Seal a moulded cable outlet to the painted flat of a motor housing, and protect three cores where they pass the housing's wall.

All positions are from the middle between the outlet's two screws, x rearward. The outlet's foot runs from x = -14.5 to 11.5. It is 23 wide at the ends and 25 at the screws, with walls 1.6 thick. At (0, ±8.3) it has collars 4.6 across, which land on the housing and fix the gap at 1.2 mm.

The wire slot in the housing lies at (7.5, 4.2), 8.4 long across x and 5 wide, through a wall of at least 2.75. Three cores of 1.9 pass it side by side. An earth lug sits on a lock washer at (6.7, -6.5), on a bare pad of 6.5. Its barrel, 4.5 long and 3.2 across, lies along x, 4.6 from the screw toward the slot, with its core running forward. Heat: about 90 °C, with splashes outside. Make 100,000 a year.

A flat sheet could seal the foot, but the cores would still rub on the slot's metal edge. Moulded in nitrile rubber, one piece does both.

The sheet is 1.5 mm thick, so the 1.2 mm gap squeezes it by a fifth. It follows the outlet's foot. The holes for the collars have 0.1 mm of play all round, so rubber can't get under them and spoil the stop.

A collar 2.7 mm deep hangs into the wire slot and ends just inside the thinnest wall. Its walls are 0.85, which leaves an opening of 6.6 x 3.2 for three cores that need about 5.9 x 1.9.

A window clears the earth pad and the lug's barrel, so the lug clamps metal to metal. About 1 mm of rubber remains between window and wire opening, and at least 1.5 mm between window and rim, under the outlet's wall. The mould parts at the sheet's upper face.

The model, in CadQuery:

```python
"""Power gasket."""

import cadquery as cq

CLEAR = {2: 2.4, 2.5: 2.9, 3: 3.4}
GASKET_T = 1.5
STOP_WALL, STOP_PLAY = 0.85, 0.1  # collars round the screws limit the gaskets' squeeze
POWER_FRONT, POWER_REAR = -14.5, 11.5
POWER_W = 25
POWER_END_W = 23
POWER_SCREWS = [(0, 8.3), (0, -8.3)]
WIRE_SLOT, WIRE_SLOT_L, WIRE_SLOT_W = (7.5, 4.2), 8.4, 5
EARTH_SPOT = (6.7, -6.5)
EARTH_PAD_D = 6.5
LUG_OFFSET = 4.6
LUG_BARREL = 3.2
LUG_L = 4.5
LINER_WALL = 0.9
LINER_PLAY = 0.1
POWER_LINER_L = 2.7


def power_outline():
    front, rear, end, middle = POWER_FRONT, POWER_REAR, POWER_END_W / 2, POWER_W / 2
    return [(front, -end), (0, -middle), (rear, -end), (rear, end), (0, middle), (front, end)]


gasket = (
    cq.Workplane("XY")
    .polyline(power_outline())
    .close()
    .extrude(GASKET_T)
    .edges("|Z and (<X or >X)")
    .fillet(1.8)
    .edges("|Z and (<Y or >Y)")
    .fillet(20)
)
screws = (
    cq.Workplane("XY")
    .pushPoints(POWER_SCREWS)
    .circle(CLEAR[2.5] / 2 + STOP_WALL + STOP_PLAY)
    .extrude(GASKET_T)
)
gasket = gasket.cut(screws)

# a window for the earth lug and its core
pad = cq.Workplane("XY").center(*EARTH_SPOT).circle(EARTH_PAD_D / 2).extrude(GASKET_T)
lug = (
    cq.Workplane("XY")
    .center(EARTH_SPOT[0] - 1.4, EARTH_SPOT[1] + LUG_OFFSET - 0.3)
    .rect(LUG_L + 3.5, LUG_BARREL + 0.9)
    .extrude(GASKET_T)
    .edges("|Z")
    .fillet(0.5)
)
gasket = gasket.cut(pad).cut(lug)

# a collar lines the wire slot
collar = (
    cq.Workplane("XY")
    .center(*WIRE_SLOT)
    .slot2D(WIRE_SLOT_L - LINER_PLAY, WIRE_SLOT_W - LINER_PLAY, 90)
    .extrude(-POWER_LINER_L)
)
slot = (
    cq.Workplane("XY")
    .center(*WIRE_SLOT)
    .slot2D(WIRE_SLOT_L - 2 * LINER_WALL, WIRE_SLOT_W - 2 * LINER_WALL, 90)
    .extrude(POWER_LINER_L, both=True)
)

result = gasket.union(collar).cut(slot)
```
